A magnet rotor of 6 kg turns at up to 3,000 rpm and is balanced by removing metal in two planes, one at each end of its core. Design the ring that gives up this metal. It grips a ground shaft seat of 50.044 to 50.060 mm by friction alone and must still grip at 130 °C. The seat is 61.5 mm long and the core takes 54 of it, the rest being shared by two identical rings. The magnets begin 45.5 mm from the axis and must not be short-circuited magnetically; fixed screw heads stand outside a circle of 85.5 mm. With two in each motor, 12,000 are used a year.

Steel that carries flux would draw some off at the magnets' ends, so the ring is non-magnetic 304. It is a flat washer, stamped from 3 mm strip; two take 6 of the 7.5 mm that the core leaves. At 84 mm outside it clears the screw heads by 0.75 mm and puts the spare metal far out. A 6 mm hole through it at a radius of 36 mm removes 0.67 g, or 24 g mm, which is about what one plane may keep at this speed.

A stamped bore is too coarse for a friction fit, so it is turned to 49.958 to 49.983 mm. That grips by 0.06 to 0.10 mm when cold. Stainless grows more than the shaft, by about 0.03 mm at 130 °C, and about 0.03 mm of grip is left at the loosest. A 0.5 mm chamfer on one side leads it onto the seat.

The model, in CadQuery:

```python
"""Balance ring."""

import cadquery as cq

BALANCE_D = 84
BALANCE_T = 3
BALANCE_BORE = 49.97

result = (
    cq.Workplane("XZ")
    .polyline([(BALANCE_BORE / 2 + 0.5, 0), (BALANCE_D / 2, 0), (BALANCE_D / 2, BALANCE_T), (BALANCE_BORE / 2, BALANCE_T),
               (BALANCE_BORE / 2, 0.5)])
    .close()
    .revolve(360, (0, 0, 0), (0, 1, 0))
)
```
